Design the support that holds up one corner of a sheet lid over a deck full of air valves.

- Datum: the deck's top face. The deck is aluminium, 10 mm thick, with an M6 thread right through it for each support.
- The lid's underside lies 141 mm above the deck. The lid is 2 mm thick and is held by an M6 x 10 button-head screw from above.
- The support stands 18 mm from the walls of the box, and valves up to 115 mm high stand around it. It has to go in and out from above, with the valves in place.
- The lid comes off often, and the support must not turn out with the screw.
- A fitter may lean on one corner with 400 N.
- Dry room, some dust. 320 are needed a year.

Leaning on a corner puts 400 N on a 12 mm bar, under 12 MPa even where its two cross holes meet, so the load settles nothing. The lid needs a firm seat and the deck a shoulder, and 12 mm gives both beside an M6 thread. Free-cutting steel suits a part that is all turning and threads.

The bar is 141 mm long between its faces. Below is an M6 stud of 9 mm, which stays inside the 10 mm deck. A 2 mm undercut behind its thread lets the shoulder sit flat. The top has 12 mm of M6 thread; the lid screw uses 8.

Two 4 mm cross holes, square to each other, take a tommy bar, which is to tighten the pillar harder than the lid screw, so that it stays put when that is undone. Both holes are 117 mm up: above the valves, and their edges are 7 mm below the end of the drilled hole.

One hole is not enough. It lies below the top of the box's walls, and in the corner a bar that reaches 80 mm from the axis swings through only about 113°, while one hole's two mouths are 180° apart. If the shoulder seats in the other 67°, the bar can't go in and the pillar stays finger-tight. With two holes the mouths are 90° apart, so one always faces the open side, and the bar can be moved from one to the next until the pillar is tight.

The model, in CadQuery:

```python
"""Lid pillar."""

import cadquery as cq

PITCH = {3: 0.5, 4: 0.7, 5: 0.8, 6: 1, 8: 1.25, 10: 1.5, 12: 1.75, 16: 2, 20: 2.5}
BOX_H = 153
BOX_T = 2
DECK_T = 10
PILLAR_D, PILLAR_L, PILLAR_STUD, PILLAR_TAP = 12, BOX_H - BOX_T - DECK_T, 9, 12
PILLAR = [(0, -PILLAR_STUD), (3, -PILLAR_STUD), (3, 0), (PILLAR_D / 2, 0), (PILLAR_D / 2, PILLAR_L), (0, PILLAR_L)]
PILLAR_RELIEF, PILLAR_HOLE = (2.3, -2, 0), 4


def tap_drill(d):
    return round(d - PITCH[d] + 0.04, 1)


def blind_depth(d, thread):
    """A blind hole is drilled three pitches past its thread."""
    return thread + 3 * PITCH[d]


pillar = (
    cq.Workplane("XZ")
    .polyline(PILLAR)
    .close()
    .revolve(360, (0, 0), (0, 1))
    .faces("<Z")
    .edges()
    .chamfer(0.6)
    .faces(">Z")
    .edges()
    .chamfer(0.5)
)

floor, low, high = PILLAR_RELIEF
relief = cq.Workplane("XY", origin=(0, 0, low)).circle(3).circle(floor).extrude(high - low)
pillar = pillar.cut(relief)

pillar = (
    pillar.faces(">Z")
    .workplane(origin=(0, 0, PILLAR_L))
    .cboreHole(tap_drill(6), 6, PILLAR_TAP, blind_depth(6, PILLAR_TAP))
)

# for a tommy bar; one mouth always faces away from the box's corner
for plane in ("YZ", "XZ"):
    pillar = pillar.cut(
        cq.Workplane(plane, origin=(0, 0, PILLAR_L - 2 * PILLAR_TAP))
        .circle(PILLAR_HOLE / 2)
        .extrude(PILLAR_D, both=True)
    )

result = pillar
```
